- Lower half of a drone's removable battery case.
- Datum: the pack's underside; x forward from the aircraft's middle, y left, z up; mm.
- Bay of the aircraft: x -38 to 37.5, open at the sides, 59 wide; its rear root is rounded. In front its floor steps up to z = 15.0 and runs on to x = 66, half width 20.9 at the step, 16.5 at x = 50 and 15.8 at the end.
- Power blades come up at x = 59 into a socket of 6 x 26, which hangs from the circuit board down to z = 15.2.
- Three cells, 70 x 45 x 9.2, stacked flat round x = -0.8; 198 g. They need soft, flat support at the sides.
- Circuit board: underside at z = 24.3, screws of 2 mm at (51, ±10.3).
- Two latch levers at x = -5, y = ±25.7 to ±26.9: axles 1.2 thick and 19.6 long at z = 18.8, a lever 8 wide hanging through the floor, which swings 4° inward to let go and there stops on the floor's edge, and a spring pushing inward with 4 N at z = 5.8.
- An upper case half closes the pack for good, and its ribs keep the latch axles down.
- Shock 20 g. Cells may catch fire if damaged.
- 300,000 a year.

Cells that may burn call for a flame-retardant case, so this is moulded in the V0 grade of PC-ABS, which also welds to the upper half. The parting steps up with the floor.

The floor is 1.2 mm thick, with a 0.2 mm recess that places the lowest cell. The cells are glued to the floor and to each other, for at 20 g they push with 39 N and would climb so low an edge. In front it rises to a shelf at z = 15.2, with a slot for the blades' socket and two posts for the board. The rear lower edge is chamfered, since a sharp one would sit on the bay's rounded root.

One upright wall on each side does two jobs. It stands 0.6 mm from the cells at its foot and, through its draft, 0.8 mm at its top, which leaves room for squeezed foam and gives a flat face that can't dent a pouch. Its outer face is the seat of the latch spring.

Beside it two posts, 18 mm apart, hold each axle in grooves open at the top, so the latches drop in from above. The floor is cut out 8.4 mm wide for each lever.

The model, in build123d:

```python
"""Battery base. z counts from the aircraft's belly: the pack's underside, the brief's datum, is at z = 27.2."""

from math import atan2, cos, radians, tan
from build123d import *

WALL, DRAFT, PLAY = 1.2, 1, 0.2
COVE, SHUT_OFF = WALL / 2, 3  # radius of the mouldings' inside corners, and the lean of edges along which a mould's halves meet
SIDES = (1, -1)
PILOT = 1.6
BOSS = 4.2
WAIST = [(-66, 16), (-62.5, 24.5), (-54, 27.5), (-38, 29.5), (40, 29.5), (51, 21), (59.5, 19)]
WAIST_Z = 26
BAY_X = (-38, 37.5)
TONGUE = [(30, 23.5), (50, 16.5), (66, 15.8)]
BAY_Z, TONGUE_Z = WAIST_Z + WALL, 42.2
CELL, CELL_FOAM, LINER_TOP = (70, 45, 9.2), (42, 0.6, 22), 51
CELL_X, CELL_Z = -0.8, BAY_Z + 1
LATCH_X = -5
LATCH_Y = 25.7
LATCH_Z = 33
LATCH_AXLE = 13
BLADE_X = 59
PACK_BOARD_Z = 51.5
PACK_SCREW = (51, 10.3)


def both(half):
    return [(x, -y) for x, y in half] + half[::-1]


def pairs(*places):
    return [(x, side * y) for x, y in places for side in SIDES]


def handed_x(points, side):
    return [(side * x, z) for x, z in points]


def both_x(half, middle=0):
    return [(middle + x, z) for x, z in half + handed_x(half[::-1], -1)]


def rect(x0, x1, y0, y1):
    return [(x0, y0), (x1, y0), (x1, y1), (x0, y1)]


def around(x, y, long, wide):
    return rect(x - long / 2, x + long / 2, y - wide / 2, y + wide / 2)


def rim(points, z=0, r=0, inset=0):
    """A closed outline at height z with corners of radius r, moved inward by inset."""
    corners = [Vector(x, y, z) for x, y in points]
    if sum(a.cross(b).Z for a, b in zip(corners, corners[1:] + corners[:1])) < 0:
        corners.reverse()
    arcs = []
    for k, p in enumerate(corners):
        a, b = (p - corners[k - 1]).normalized(), (corners[(k + 1) % len(corners)] - p).normalized()
        turn = atan2(a.cross(b).Z, a.dot(b))
        inward = Vector(0, 0, 1).cross(a + b).normalized()
        p = p + inward * (inset / cos(turn / 2))
        way = 1 if turn > 0 else -1
        radius = max(r - way * inset, 0.2) if r else 0
        run = radius * abs(tan(turn / 2))
        arcs.append((p - a * run, p + inward * (way * radius * (1 / cos(turn / 2) - 1)), p + b * run))
    edges = []
    for k, arc in enumerate(arcs):
        edges += [Edge.make_line(arcs[k - 1][2], arc[0])] + ([Edge.make_three_point_arc(*arc)] if r else [])
    return Wire(edges)


def stack(*rims):
    return Solid.make_loft(list(rims), ruled=True)


def prism(points, z0, z1, r=0, draft=DRAFT, inset=0):
    """An outline drawn from z0 to z1, narrowing by the draft."""
    if not draft:
        return Solid.extrude(Face(rim(points, z0, r, inset)), (0, 0, z1 - z0))
    low, high = rim(points, z0, r, inset), rim(points, z1, r, inset + abs(z1 - z0) * tan(radians(draft)))
    if r:
        return stack(low, high)
    walls = [Face(Wire.make_polygon([a @ 0, a @ 1, b @ 1, b @ 0])) for a, b in zip(low.edges(), high.edges())]
    return Solid(Shell([Face(low), *walls, Face(high)]))


def inside_corners(piece, where):
    """The edges at which two faces meet in a notch, chosen by where their middles lie."""
    sides = {}
    for face in piece.faces():
        for edge in face.edges().filter_by(lambda edge: where(edge @ 0.5)):
            sides.setdefault(edge, []).append(face.normal_at(edge @ 0.5))
    return ShapeList(edge for edge, normals in sides.items() if normals[0].get_angle(normals[-1]) > 45 and normals[0].cross(normals[-1]).dot(edge % 0.5) < 0)


def slab(x0, x1, y0, y1, z0, z1):
    return prism(rect(x0, x1, y0, y1), z0, z1, draft=0)


def across(points, y0, y1, r=0, draft=0):
    """A side outline (x, z) drawn from y0 to y1."""
    return Plane.XZ * prism(points, -y0, -y1, r, draft)


def along(points, x0, x1, r=0, draft=0, inset=0):
    """A cross section (y, z) drawn from x0 to x1."""
    return Plane.YZ * prism(points, x0, x1, r, draft, inset)


def rod(start, way, d, long, draft=0):
    plane = Plane(start, z_dir=way)
    return Solid.make_cone(d / 2, d / 2 - long * tan(radians(draft)), long, plane) if draft else Solid.make_cylinder(d / 2, long, plane)


def post(at, z0, z1, d, draft=0):
    return rod((*at, z0), (0, 0, z1 - z0), d, abs(z1 - z0), draft)


CUT, KEEP = Mode.SUBTRACT, Mode.INTERSECT


def pack_plan():
    x0, x1 = BAY_X
    return rect(x0 + PLAY, x1 - PLAY, -WAIST[3][1], WAIST[3][1])


def pack_step(inset):
    """Side outline of the base's step up to the tongue."""
    x, shelf = BAY_X[1] - PLAY - 0.3 - inset, TONGUE_Z + PLAY
    return [(x - (shelf - BAY_Z) * tan(radians(SHUT_OFF)), BAY_Z + inset), (x, shelf + inset), (120, shelf + inset), (120, -20), (-90, -20)]


def under_pack():
    """All that lies below the base, whose chamfered rear edge clears the cove of the bay."""
    rise = 3 * COVE
    return across([(-90, BAY_Z + rise), (BAY_X[0] + COVE - rise, BAY_Z + rise), (BAY_X[0] + COVE, BAY_Z), *pack_step(0)], -90, 90, COVE)


def under_pack_seam():
    """All that lies below the stepped seam between the battery's shell and its base."""
    return across([(-90, BAY_Z + WALL), *pack_step(WALL)], -90, 90, COVE)


shelf, z = TONGUE_Z + PLAY, LATCH_Z + LATCH_AXLE
with BuildPart() as part:
    add([prism(pack_plan(), BAY_Z, 50, 1.5, 0.6), prism(both(TONGUE), shelf - 1, 50, 2, 0.6, PLAY)])
    add(under_pack_seam(), mode=KEEP)
    add(under_pack(), mode=CUT)
    for side in SIDES:
        add(prism(around(LATCH_X, side * (LATCH_Y - 2.02), CELL_FOAM[0] + 2, WALL), BAY_Z + WALL, LINER_TOP, draft=0.52))  # spring seat, and a flat liner beside the cells
        add([prism(around(LATCH_X + dx, side * (LATCH_Y - 0.05), 1.6, 5.1), BAY_Z + WALL, z + 0.8, draft=0.55) for dx in (-9, 9)])
    fillet(inside_corners(part.part, lambda at: abs(at.X) < 30 and abs(at.Y) < LATCH_Y + 1), 0.5)
    for side in SIDES:
        add(along(both_x([(0.7, z - 0.65), (0.75, z + 3)], side * (LATCH_Y + WALL / 2)), LATCH_X - 11, LATCH_X + 11, 0.6), mode=CUT)
        add(slab(LATCH_X - 4.2, LATCH_X + 4.2, side * (LATCH_Y - 1.32), side * 31, BAY_Z, BAY_Z + WALL + COVE), mode=CUT)
    add(prism(around(CELL_X, 0, CELL[0], CELL[1] - 2), CELL_Z, BAY_Z + WALL, draft=-45), mode=CUT)
    add([post(at, shelf + WALL, PACK_BOARD_Z, BOSS + 0.2, DRAFT) for at in pairs(PACK_SCREW)])
    add([post(at, shelf + WALL + 1, PACK_BOARD_Z, PILOT) for at in pairs(PACK_SCREW)], mode=CUT)
    add(prism(around(BLADE_X, 0, 6.4, 26.4), shelf, shelf + WALL, draft=0), mode=CUT)

result = part.part
```
